On top of an air gripper's finger sits the piece described here, which reaches outwards to hold a tall jaw plate. Take the finger's top as datum, with x from the gripper's middle when open. The finger is 17 mm wide and spans x = 8 to 24 mm; it has M2.5 threads, 3.7 mm deep, at x = 18 mm and 2.5 mm dowel holes, 3 mm deep, at x = 14 mm, both at y = ±6 mm. The jaw plate's inner face is at x = 36 mm, with a groove 8.1 mm wide and 0.5 mm deep, and M4 clearance holes 4 mm above the datum at y = ±4.5 mm. At worst 24 N pushes the jaw outwards, 54 mm up. Fixed parts pass 8.5 mm above the datum, and each finger travels 8 mm inwards. Four are needed a year.

Headroom decides the height. At 8 mm the arm clears the fixed parts by 0.5 mm and fits the 8.1 mm groove, which keeps the jaw plate upright. I mill it from 6061-T6 bar, 25.5 x 17 x 8 mm. The inner end is at 11 mm, so two closed arms still have 6 mm between them.

The push tilts the arm about the finger's outer edge, 6 mm from the screws: 24 x 54/6 = 216 N, or 108 N for each M2.5. Their heads sit in pockets 3 mm deep, below the top face and open to the sides for the cutter. Between the pockets a rib keeps the full height.

Two dowels, pressed 3.5 mm into the underside, locate the arm so that the screws only clamp. Their holes and the seating face are cut in one set-up. In the outer end two M4 threads run 11 mm deep, with 2 mm of metal above and below.

The model, in build123d:

```python
"""Arm. The origin is the middle of the lower edge of the inner end."""

import math
from build123d import *

PITCH = {2.5: 0.45, 3: 0.5, 4: 0.7, 5: 0.8, 6: 1, 8: 1.25}  # ISO metric coarse
TAP_DRILL = {3: 2.5, 4: 3.3, 5: 4.2, 8: 6.8}
CLEARANCE = {2.5: 2.9, 3: 3.4, 4: 4.5, 5: 5.5, 6: 6.6, 8: 9}  # ISO 273, medium
RUN_OUT = 2  # pitches of drilled hole below a blind thread
POINT = 140  # drill point
LEAD = 0.3  # lead-in of bores and shafts
DOWEL = 2.5
DOWEL_SEAT = 3.5
DOWEL_FIT = 0.02  # a dowel's hole is reamed this much under to grip it, or over to slip on
STROKE = 8  # each jaw
FINGER_L = 16
FINGER_W = 17
FINGER_PITCH = 12
FINGER_HOLE_X = 2
FINGER_X = STROKE + FINGER_L / 2
ARM_X, ARM_H = 11, 8
ARM_SEAT, ARM_SEAT_DEPTH, ARM_SCREW_PITCH, ARM_THREAD = 5.2, 3, 9, 11
CARRIER_X = 36
GROOVE_DEPTH = 0.5
ARM_L = CARRIER_X + GROOVE_DEPTH - ARM_X
HANG = (Align.CENTER, Align.CENTER, Align.MAX)


def point_length(d):
    return d / 2 / math.tan(math.radians(POINT / 2))


def sink(d, depth):
    """A flat-bottomed hole at the current locations."""
    Cylinder(d / 2, depth, align=HANG, mode=Mode.SUBTRACT)


def drilled(d, depth):
    """A blind hole that ends in the drill's point."""
    sink(d, depth)
    with Locations((0, 0, -depth)):
        Cone(d / 20, d / 2, 0.9 * point_length(d), align=HANG, mode=Mode.SUBTRACT)


def tapped(d, depth):
    """A blind thread with its run-out."""
    drilled(TAP_DRILL[d], depth + RUN_OUT * PITCH[d])
    sink(d, depth)


def mouth(d):
    """A 90 degree countersink, d across."""
    Cone(0, d / 2, d / 2, align=HANG, mode=Mode.SUBTRACT)


def dowel_seat(d, depth):
    """The dowel is pressed in until it stands on the floor."""
    sink(d - DOWEL_FIT, depth)
    mouth(d + LEAD)


def face_at(origin, normal):
    return Plane(origin, z_dir=normal).location


screw_x, dowel_x = FINGER_X + FINGER_HOLE_X - ARM_X, FINGER_X - FINGER_HOLE_X - ARM_X
with BuildPart() as arm:
    Box(ARM_L, FINGER_W, ARM_H, align=(Align.MIN, Align.CENTER, Align.MIN))
    with BuildSketch(Plane.XY.offset(ARM_H)):  # screw seats, open to the sides
        with Locations(*[(screw_x, s * FINGER_W / 2) for s in (1, -1)]):
            SlotCenterToCenter(FINGER_W - FINGER_PITCH, ARM_SEAT, rotation=90)
    extrude(amount=-ARM_SEAT_DEPTH, mode=Mode.SUBTRACT)
    with Locations(*[(screw_x, s * FINGER_PITCH / 2, ARM_H) for s in (1, -1)]):
        sink(CLEARANCE[2.5], ARM_H)
    with Locations(*[face_at((dowel_x, s * FINGER_PITCH / 2, 0), (0, 0, -1)) for s in (1, -1)]):
        dowel_seat(DOWEL, DOWEL_SEAT)
    with Locations(*[face_at((ARM_L, s * ARM_SCREW_PITCH / 2, ARM_H / 2), (1, 0, 0)) for s in (1, -1)]):
        tapped(4, ARM_THREAD)

result = arm.part
```
